- Carries a NEMA 11 stepper motor on the end of a narrower cage and keeps its shaft on the cage's axis.
- Datum: face against the cage x = 0, motor towards +x; shaft axis y = z = 0.
- Cage: 22.2 mm square, corners R3, with a 13 H7 bore through a 2.8 mm flange. Four M2.5 × 6 button screws pass through it in a cross on a 17.6 mm circle.
- Motor: 28 mm square, pilot 22 mm across and 2 high, M2.5 threads 3.5 mm deep on a 23 mm square; screws M2.5 × 6 with heads 4.5 × 2.5.
- The motor's 5 mm shaft stands 18 mm out from its face and must reach at least to x = -10.2 to fill its coupling.
- Room: 32 mm wide; the host's surface is 14.3 mm below the axis.
- Load: 0.09 N m and the weight of a 110 g motor.
- Quantity: 500 a year.

The motor's screws stand on a 23 mm square, outside the 22.2 mm cage, so this plate has two screw patterns. It is milled from 6061-T6 flat bar, 28 mm square to match the motor, which leaves 0.3 mm above the host.

A thickness of 6.4 mm lets the shaft reach x = -11.6, enough for the coupling. The front pilot is 12.99 mm h7 and 1.2 mm high; the rear seat is 22 H7 and 2.2 mm deep. The second set-up is centred on the 11 mm through bore, so the two stay on one axis.

The cage's corners overlap the motor's screw heads. Those heads are therefore sunk 2.9 mm, on a 3.5 mm web that leaves 2.5 mm of screw in the motor. The button screws' M2.5 threads open into the motor's seat. The screws enter 3.2 mm and stop 1 mm short of the seat's floor, so they cannot push the motor off.

The part in CadQuery (millimetres):

```python
"""Adapter."""

import cadquery as cq

CLEARANCE = {1.6: 1.8, 2: 2.2, 2.5: 2.7, 3: 3.4}
LEAD_IN = 0.3
EDGE_BREAK = 0.2
CAGE_BORE = 13
CAGE_PILOT_D = CAGE_BORE - 0.01  # h7, in the cage's H7 bore: keeps the motor's shaft on the cage's axis
BUTTON_CIRCLE = 17.6
ADAPTER_THICKNESS, ADAPTER_RADIUS, ADAPTER_CHAMFER = 6.4, 2, 0.7
ADAPTER_PILOT, ADAPTER_BORE = 1.2, 11
ADAPTER_WEB = 3.5
ADAPTER_RELIEF_D, ADAPTER_RELIEF_PATTERN = 6.5, 24
MOTOR_SIDE, MOTOR_PATTERN, MOTOR_PILOT_D, MOTOR_PILOT = 28, 23, 22, 2

CAP_FACE = cq.Workplane("YZ")
MOTOR_FACE = cq.Workplane("YZ", origin=(ADAPTER_THICKNESS, 0, 0))

adapter = (
    cq.Workplane("YZ")
    .rect(MOTOR_SIDE, MOTOR_SIDE)
    .extrude(ADAPTER_THICKNESS)
    .edges("|X")
    .fillet(ADAPTER_RADIUS)
    .faces("<X")
    .edges()
    .chamfer(ADAPTER_CHAMFER)
    .faces(">X")
    .edges()
    .chamfer(EDGE_BREAK)
)

pilot = (
    cq.Workplane("YZ")
    .circle(CAGE_PILOT_D / 2)
    .extrude(-ADAPTER_PILOT)
    .faces("<X")
    .edges()
    .chamfer(LEAD_IN)
)
adapter = adapter.union(pilot)

# H7, for the NEMA 11 pilot, which is up to 0.05 under size
adapter = (
    adapter.copyWorkplane(MOTOR_FACE)
    .circle(MOTOR_PILOT_D / 2)
    .cutBlind(-(MOTOR_PILOT + EDGE_BREAK))
    .faces(">X")
    .edges("%CIRCLE")
    .edges(cq.selectors.RadiusNthSelector(-1))
    .chamfer(LEAD_IN)
)

adapter = (
    adapter.copyWorkplane(CAP_FACE)
    .circle(ADAPTER_BORE / 2)
    .cutThruAll()
    .copyWorkplane(CAP_FACE)
    .rarray(ADAPTER_RELIEF_PATTERN, ADAPTER_RELIEF_PATTERN, 2, 2)
    .circle(ADAPTER_RELIEF_D / 2)
    .cutBlind(ADAPTER_THICKNESS - ADAPTER_WEB)
    .copyWorkplane(CAP_FACE)
    .rarray(MOTOR_PATTERN, MOTOR_PATTERN, 2, 2)
    .circle(CLEARANCE[2.5] / 2)
    .cutThruAll()
    .copyWorkplane(CAP_FACE)
    .polarArray(BUTTON_CIRCLE / 2, 0, 360, 4)
    .circle(2.5 / 2)
    .cutThruAll()
)

result = adapter
```
